Design the cover that closes a robot arm's reducer against oil loss and carries its motor. Heights run outward from the reducer's face. That face is a spigot of 363.96 mm, 5 mm high, with an O-ring of about 298 mm in it; round it lies a rim with 18 M12 screws on a 390 mm circle, which also clamp the reducer to the frame. Inside the O-ring three gear pockets of 128 mm open in the face, centred on a 156 mm circle, each in line with a screw. The frame's 416 mm bore surrounds all this up to height 15. The motor has a 176 mm square flange with corners rounded to 226 mm across and an O-ring of about 125 mm in its face, a 114.3 mm spigot and four M12 screws on a 200 mm circle; it weighs 25 kg and gives 100 N m at peak. Its pinion's teeth lie 34 to 55 mm beyond the flange and must cover gears 2 to 20 mm below the reducer's face, at most 0.19 mm off centre. 1,600 a year.

The pinion's position decides the layout. With the motor's seat at height 33, the pinion's teeth lie 1 to 22 mm below the reducer's face and cover the gears.

For centring, a 364 mm recess fits the reducer's spigot. It is turned in the same chucking as the motor's 114.3 mm bore, so the fits leave the pinion about 0.11 mm off at worst. The outside is 415 mm, clear of the frame's bore, which therefore can't pull the cover off centre.

Only the outer rim bears. Inside it a gap of 0.1 mm remains, which the O-ring bridges, so the screws' force goes straight into the reducer's rim.

Ductile iron is stiff under 18 tight screws, and a sand casting gives the stepped disc with little to turn off. Spot faces at height 17.5 sink the screw heads. The motor stands in a 236 mm well, and two M14 plugs serve to fill and drain oil.

The model, in CadQuery:

```python
"""Gear cover."""

import cadquery as cq

LEAD_IN = 0.8
PITCH = {12: 1.75, 14: 1.5}
CLEAR = {12: 13.5}
FLANGE_R, FLANGE_PCR, FLANGE_SCREW, FLANGE_SCREWS = 208, 195, 12, 18
ARM_PILOT_R, ARM_PILOT_H = 182, 5  # h6 spigot on the carrier's face
MOTOR_PCR, MOTOR_SCREW, MOTOR_SPIGOT = 100, 12, 114.3
COVER_T, COVER_RIM, COVER_FLOOR, COVER_WELL, COVER_GRIP = 48, 36, 33, 118, 17.5
PLUG = 14
COVER_PLUGS = (134, 120, 120, 2)  # fill and drain, each over a spur gear's pocket


def turned(profile):
    """A solid about z from (radius, z) corners."""
    return cq.Workplane("XZ").polyline(profile).close().revolve(360, (0, 0, 0), (0, 1, 0))


def tap_drill(d, depth):
    return round(d - PITCH[d] + 0.01, 1), depth + 3 * PITCH[d]


def tapped(d, depth):
    r = d / 2
    core, deep = tap_drill(d, depth)
    return turned([(0, 0), (r, 0), (r, -depth), (core / 2, -depth), (core / 2, -deep), (0, -deep - 0.3 * core)]).val()


def gear_cover_body():
    """Its recess centres it on the reducer, clear of the frame's bore, and only the rim under the screws bears."""
    r, pilot, low = FLANGE_R - 0.5, ARM_PILOT_R, -ARM_PILOT_H
    bore = MOTOR_SPIGOT / 2
    return turned([
        (bore, 0.1), (pilot, 0.1), (pilot, low + LEAD_IN), (pilot + LEAD_IN, low),
        (r - LEAD_IN, low), (r, low + LEAD_IN), (r, 16), (r - 1, 17),
        (r - 1, COVER_RIM - 3), (r - 4, COVER_RIM), (172, COVER_T),
        (COVER_WELL + 3, COVER_T), (COVER_WELL, COVER_T - 3), (COVER_WELL, COVER_FLOOR),
        (bore + LEAD_IN, COVER_FLOOR), (bore, COVER_FLOOR - LEAD_IN),
    ])


grip = cq.Workplane("XY", origin=(0, 0, COVER_GRIP))

# Spot faces and clearance holes for the flange screws
seats = (
    grip.polarArray(FLANGE_PCR + 2, 0, 360, FLANGE_SCREWS)
    .circle(30 / 2)
    .extrude(COVER_T - COVER_GRIP)
)
screw_holes = (
    grip.polarArray(FLANGE_PCR, 0, 360, FLANGE_SCREWS)
    .circle(CLEAR[FLANGE_SCREW] / 2)
    .extrude(-(COVER_GRIP + ARM_PILOT_H + 1))
)

# Tapped holes for the motor
motor_tap = tapped(MOTOR_SCREW, 22)
motor_holes = (
    cq.Workplane("XY", origin=(0, 0, COVER_FLOOR))
    .polarArray(MOTOR_PCR, 45, 360, 4)
    .eachpoint(lambda loc: motor_tap.moved(loc), useLocalCoordinates=True)
)

# Oil ways
top = cq.Workplane("XY", origin=(0, 0, COVER_T))
plug_tap = tapped(PLUG, 13)
plug_holes = top.polarArray(*COVER_PLUGS).eachpoint(lambda loc: plug_tap.moved(loc), useLocalCoordinates=True)
oil_holes = top.polarArray(*COVER_PLUGS).circle(8 / 2).extrude(-(COVER_T + 1))

result = (
    gear_cover_body()
    .cut(seats)
    .cut(screw_holes)
    .cut(motor_holes)
    .cut(plug_holes)
    .cut(oil_holes)
)
```
